- Hand-tightened ring that pushes a slit wedge into the mouth of an arm socket on a drone, so that the arm has no play.
- Datum: the end face of the socket's collar, outward positive.
- The collar has an external M45 x 2 thread from -12 to 0 mm.
- The wedge stands 1.5 mm proud of the collar when tight.
- A 35 mm tube passes through the ring and must not rub.
- Tightening to about 3 N m by a gloved hand gives some 330 N of push.
- Outdoors, with crop chemicals and washing.
- 18,000 a year; the maker has no moulds with unscrewing cores.

A push of 330 N is little for a 45 mm thread, so glass-filled nylon does, and 18,000 a year justify a mould. Without unscrewing cores the thread can't be moulded. The blank comes out with a plain bore at core size, and the M45 x 2 thread is cut on a lathe.

The ring is 15 mm long: 12 mm of bore for the thread and its run-out, and a 3 mm end wall that presses on the wedge. The wall's eye is 35.8 mm, which leaves 0.4 mm round the tube. A bevel at the mouth helps to start the thread. At the other end the bore has a run-out for the threading tool, which can't cut a full thread up to the wall. The collar's end comes within 1.5 mm of that wall, so without a run-out the ring would jam before the wedge is tight. It is a groove beside the wall, 3 mm wide and 45.5 mm across, turned before the thread is cut; 9 mm of thread remain. Forty-four ribs round the outside give wet gloves a grip, and they run along the axis, so the mould still opens straight.

The model, in CadQuery:

```python
"""Root cap, as finished. The thread is drawn as a plain bore at its outer diameter of 45; the moulded blank has the core's 42.8 instead, and no groove.

z = 0 is the ring's mouth, 10.5 mm behind the collar's end face when tight, and +z points outward.
"""

import math
import cadquery as cq

DRAFT = 1
LEAD_IN = 0.6
WALL = 3
ROOT_THREAD = (45, 2, 42.8)  # diameter, pitch and core; the thread is cut instead of moulded on an unscrewing core
RUN_OUT = (45.5, 3)  # diameter and width of the groove beside the wall, turned before the thread is cut
ROOT_CAP_L = 15
INNER_D = 35
CAP_PLAY = 0.8


def tan(degrees):
    return math.tan(math.radians(degrees))


def pad(length, width, root, top, draft=DRAFT):
    """A rib or pad along Z that has its size at the top and widens toward the root."""
    grow = abs(top - root) * tan(draft)
    return (
        cq.Workplane("XY", origin=(0, 0, root))
        .rect(length + 2 * grow, width + 2 * grow)
        .workplane(offset=top - root)
        .rect(length, width)
        .loft(ruled=True)
    )


bore = ROOT_THREAD[0]

depth, mouth, eye = ROOT_CAP_L - WALL, ROOT_THREAD[0] / 2 + LEAD_IN, (INNER_D + CAP_PLAY) / 2
cap = (
    cq.Workplane("XZ")
    .polyline([
        (eye, depth),
        (RUN_OUT[0] / 2, depth),
        (RUN_OUT[0] / 2, depth - RUN_OUT[1]),
        (bore / 2, depth - RUN_OUT[1]),
        (bore / 2, mouth - bore / 2),
        (mouth, 0),
        (25.5, 0),
        (25.2, ROOT_CAP_L - 1.5),
        (23.7, ROOT_CAP_L),
        (eye, ROOT_CAP_L),
    ])
    .close()
    .revolve(360, (0, 0, 0), (0, 1, 0))
)

rib = pad(2, 1.8, 0, depth).val()
ribs = cq.Workplane("XY").polarArray(25.2, 0, 360, 44).eachpoint(lambda loc: rib.moved(loc))

result = cap.union(ribs)
```
